Design the conductor that joins a breaker's wire terminal to its bimetal, carries the bimetal and lets it be calibrated. Datum: terminal screw's axis, x = 0; top of the clamped wire, z = 0.

- Terminal: M5 screw pressing down; cage 6.8 mm wide inside, x −4.5 to 4.5.
- Bimetal: 6.4 mm wide, upright, its back at x 14.9, lower end at z −15.7; at least 4 mm of brazed overlap.
- It must touch a trip peg at z 12.5, on its −x side.
- Calibration: M2 screw, 0.4 mm pitch, pushing toward +x at z −15.5, from a nut that ends at x 5.7. At least 1 mm of movement at the peg per turn.
- A case rib at z −7.2 to −5.2 can be grooved to hold the part.
- Case floor: z −19.3.
- 32 A continuous; 20 kA surges, 8/20 µs.
- 60,000 a year.

Current, support and adjustment can share one bent strip of copper ETP, 6.4 × 1.2 mm, stamped and formed in a progressive die. At 32 A it carries 4.2 A/mm².

The tongue lies under the terminal screw. The strip then drops at x 8.3, turns along the floor and rises behind the bimetal, where 5 mm of overlap is brazed.

The drop is held only by the grooved rib, whose lower edge is 8.3 mm above the calibration screw. One turn pushes the foot in by 0.4 mm. Spread along the drop, that would strain the copper at the rib by 1.5 × 1.2 × 0.4 / 8.3² = 1%, far past yield, so the drop bends mostly at the rib, like a hinge. The peg is 28 mm higher than the screw: 0.4 × 28 / 8.3 − 0.4 = 0.95 mm toward the peg, just short of the 1 mm asked for. Before the part is made, the rib must reach 1 mm lower, to z −8.2, which gives 0.4 × 28 / 7.3 − 0.4 = 1.1 mm.

Copper yields and creeps, so the setting is made once and the screw is locked. Inside bend radii are 1.5 mm, more than the thickness, so the strip doesn't crack.

CAD program (CadQuery, mm):

```python
"""Bimetal bar. It hangs from the case's grooved rib. The set screw, turned once and lacquered, pushes its foot in, which tips the bimetal
toward the peg by about 1 a turn. The origin is 33.3 toward +x from the terminal screw's axis and 21.2 below the top of the clamped wire"""

import cadquery as cq

STRIP, STRIP_WIDE, STRIP_BEND = 1.2, 6.4, 1.5
FERRULE_HIGH = 3.4
WIRE_Z = 19.5
TONGUE_Z = WIRE_Z + (FERRULE_HIGH + STRIP) / 2
SUPPORT_PATH = [(-38.1, TONGUE_Z), (-25, TONGUE_Z), (-25, 2.7), (-19, 2.7), (-19, 10.5)]

path = SUPPORT_PATH
wide = STRIP_WIDE
thick = STRIP
bend = STRIP_BEND

half = thick / 2
start, top, foot, heel, tip = path

# The corners on the inside and the outside of each bend
inner = [
    (top[0] - half, top[1] - half),
    (foot[0] + half, foot[1] + half),
    (heel[0] - half, heel[1] + half),
]
outer = [
    (top[0] + half, top[1] + half),
    (foot[0] - half, foot[1] - half),
    (heel[0] + half, heel[1] - half),
]

# The edge view of the strip
result = (
    cq.Workplane("XZ")
    .polyline([
        (start[0], start[1] + half),
        outer[0],
        inner[1],
        inner[2],
        (tip[0] - half, tip[1]),
        (tip[0] + half, tip[1]),
        outer[2],
        outer[1],
        inner[0],
        (start[0], start[1] - half),
    ])
    .close()
    .extrude(wide / 2, both=True)
)

for corners, radius in ((inner, bend), (outer, bend + thick)):
    for x, z in corners:
        result = (
            result.edges("|Y")
            .edges(cq.selectors.NearestToPointSelector((x, 0, z)))
            .fillet(radius)
        )
```
